Each M5 screw that holds a plastic retaining ring to a steel polishing head needs a thread that keeps the screw's 5 kN preload off the plastic, and 36,000 of these pieces are needed a year. Measured from its face against the head, the ring offers a counterbore 12 mm wide and 1.96 ±0.025 mm deep, then an M10 x 1 thread down to 10.5 mm; the piece has to stop on the counterbore's floor, end up 0 to 0.08 mm proud, and stay put when the screw, which reaches 6 to 9 mm in, is turned. Warm plastic may pull on it with 2.2 kN and push it sideways with 1 kN, and slurry of pH 2 to 11 can seep in.

The preload must run from screw to head through metal alone, so a collar bears directly on the head. Made 2 ±0.015 mm high, it stands 0 to 0.08 mm proud over the seat's whole tolerance. At 12.08 mm it is a press fit in the counterbore, which locks the piece against turning and takes side load.

Type 316 stainless resists the seepage, and the round shape is turned complete from bar. The length of 9 mm matches the longest screw's reach. Outside, 4.8 mm of full M10 x 1 holds about π x 10 x 4.8 x 0.5 x 55 MPa = 4.1 kN in cold PEEK, against 2.2 kN of pull; the hold when warm is less and has to be tested.

A relief 8.6 mm wide and 1.5 mm long lets the threading tool run out, so the collar can seat. The wall there is 1.8 mm, and the full preload gives 5,000 / 38.5 mm² = 130 MPa. The tip is chamfered down to the relief's diameter to start the thread.

CAD program (CadQuery, mm):

```python
"""Thread insert."""

import cadquery as cq

THREAD_D = 5
INSERT_D = 10
INSERT_L = 9
COLLAR_SEAT_D, COLLAR_H = 12, 2
COLLAR_D = COLLAR_SEAT_D + 0.08  # tight in its seat: locks the thread and takes side load
RELIEF_D, RELIEF_W = 8.6, 1.5
INSERT_CHAMFER = 0.3
TIP_CHAMFER = (INSERT_D - RELIEF_D) / 2

bore = cq.selectors.RadiusNthSelector(0)
collar = cq.selectors.RadiusNthSelector(-1)

result = (
    cq.Workplane("XZ")
    .polyline(
        [
            (THREAD_D / 2, 0),
            (COLLAR_D / 2, 0),
            (COLLAR_D / 2, COLLAR_H),
            (RELIEF_D / 2, COLLAR_H),
            (RELIEF_D / 2, COLLAR_H + RELIEF_W),
            (INSERT_D / 2, COLLAR_H + RELIEF_W),
            (INSERT_D / 2, INSERT_L - TIP_CHAMFER),
            (RELIEF_D / 2, INSERT_L),
            (THREAD_D / 2, INSERT_L),
        ]
    )
    .close()
    .revolve(360, (0, 0, 0), (0, 1, 0))
    .edges(bore + collar)
    .chamfer(INSERT_CHAMFER)
)
```
